At the centre of a robot tool changer's wrist half, one piece must carry a turning lock plate, hold it down against the tool's pull, seat the tool and hold four air spigots. From the wrist body's face (z = 0), it enters a 28 mm bore 2 mm deep and is held by one M5 screw from behind and clocked by a 2.5 mm pin at radius 11.8, 100°. The plate has a 28 mm bore; above it, a thrust washer with three 2.35 mm inward tabs at 60/180/300°, which reach in to radius 12.3, must not turn, and a 30.7 x 28.2 mm disc spring needs 0.8 mm of height from z = 1.6. The tool rests on top with a 31.4 mm recess, 1.7 mm deep, and must clear the plate at z = 2.18; the spigots have 6.06 mm shanks on a 12 mm square. Static loads are 390 N of pull and 30 N·m of bending; 1,000 a year.

Pull and bending both pass through a narrow flange, so I use 420 bar bought quenched and tempered, with a yield of 600 MPa. It needs no hardening after turning, and so no grinding.

The journal is 27.95 mm, a running fit in the plate. The flange starts at z = 2.4, which gives the spring its 0.8 mm, and is 31 mm across to cover the spring and still enter the recess. It is 1.6 mm thick. That puts the seat at z = 4.0, so the tool's face stops at 2.3, 0.12 mm clear of the plate.

Bending tries to tip the hub about its foot: 30 N·m / 13.7 mm = 2.2 kN on the M5 screw. The pull adds 0.39 kN, which makes 2.6 kN, and the screw's preload can cover that. The thread runs right through.

Three 2.5 mm keyways run up from the foot, so the washer's tabs slide in from below. The spigot holes are 6.0 mm, a 0.06 mm press, and the pin is pressed into a 2.48 mm hole, 3 mm deep.

The part in CadQuery (millimetres):

```python
"""Hub."""

import math
import cadquery as cq

EDGE = 0.3  # chamfer round a face
MOUNT_ANGLES = (60, 180, 300)
AIR_PITCH = 12
HUB_SEAT_DEPTH = 2
HUB_SCREW_D = 5
SET_SCREW_ANGLE = 100
PIN_HOLE_D = 2.48
CLOCK_R = 11.8
PLATE_STROKE = 0.2  # from where the clamp spring holds it on the body until that spring is flat
POCKET_FLOOR = 1.3
CLAMP_T = 0.6
FLANGE_D, FLANGE_T = 31, 1.6  # the tool half seats on its face
JOURNAL_D = 27.95
WASHER_T = 0.3
CLAMP_Z = POCKET_FLOOR + WASHER_T
FLANGE_Z = CLAMP_Z + CLAMP_T + PLATE_STROKE
HUB_TOP = FLANGE_Z + FLANGE_T
HUB_PIN_DEPTH = 3
KEYWAY_R, KEYWAY_W, KEYWAY_L = 13.5, 2.5, 4  # in the journal, for the washer's tabs
SHANK_HOLE_D = 6


def polar(r, angle):
    return r * math.cos(math.radians(angle)), r * math.sin(math.radians(angle))


def keys(width):
    """The journal's keyways, in which the washer's tabs slide."""
    return (
        cq.Workplane("XY", origin=(0, 0, foot))
        .polarArray(JOURNAL_D / 2, MOUNT_ANGLES[0], 360, len(MOUNT_ANGLES))
        .slot2D(JOURNAL_D - 2 * KEYWAY_R + width, width)
        .extrude(KEYWAY_L)
    )


r, flange, foot = JOURNAL_D / 2, FLANGE_D / 2, -HUB_SEAT_DEPTH
top = cq.Workplane("XY", origin=(0, 0, HUB_TOP))
behind = cq.Workplane(cq.Plane((*polar(CLOCK_R, SET_SCREW_ANGLE), foot), (1, 0, 0), (0, 0, -1)))

hub = (
    cq.Workplane("XZ")
    .polyline([(0, foot), (r, foot), (r, FLANGE_Z), (flange, FLANGE_Z), (flange, HUB_TOP - EDGE), (flange - EDGE, HUB_TOP), (0, HUB_TOP)])
    .close()
    .revolve(360, (0, 0, 0), (0, 1, 0))
    .cut(keys(KEYWAY_W))
)
hub = hub.faces("<Z").edges().chamfer(EDGE)
hub = hub.copyWorkplane(top).pushPoints([(0, 0)]).hole(HUB_SCREW_D)
hub = hub.copyWorkplane(top).rarray(AIR_PITCH, AIR_PITCH, 2, 2).cskHole(SHANK_HOLE_D, SHANK_HOLE_D + 2 * EDGE, 90)
hub = hub.copyWorkplane(behind).pushPoints([(0, 0)]).cskHole(PIN_HOLE_D, PIN_HOLE_D + 2 * EDGE, 90, depth=HUB_PIN_DEPTH)

result = hub
```
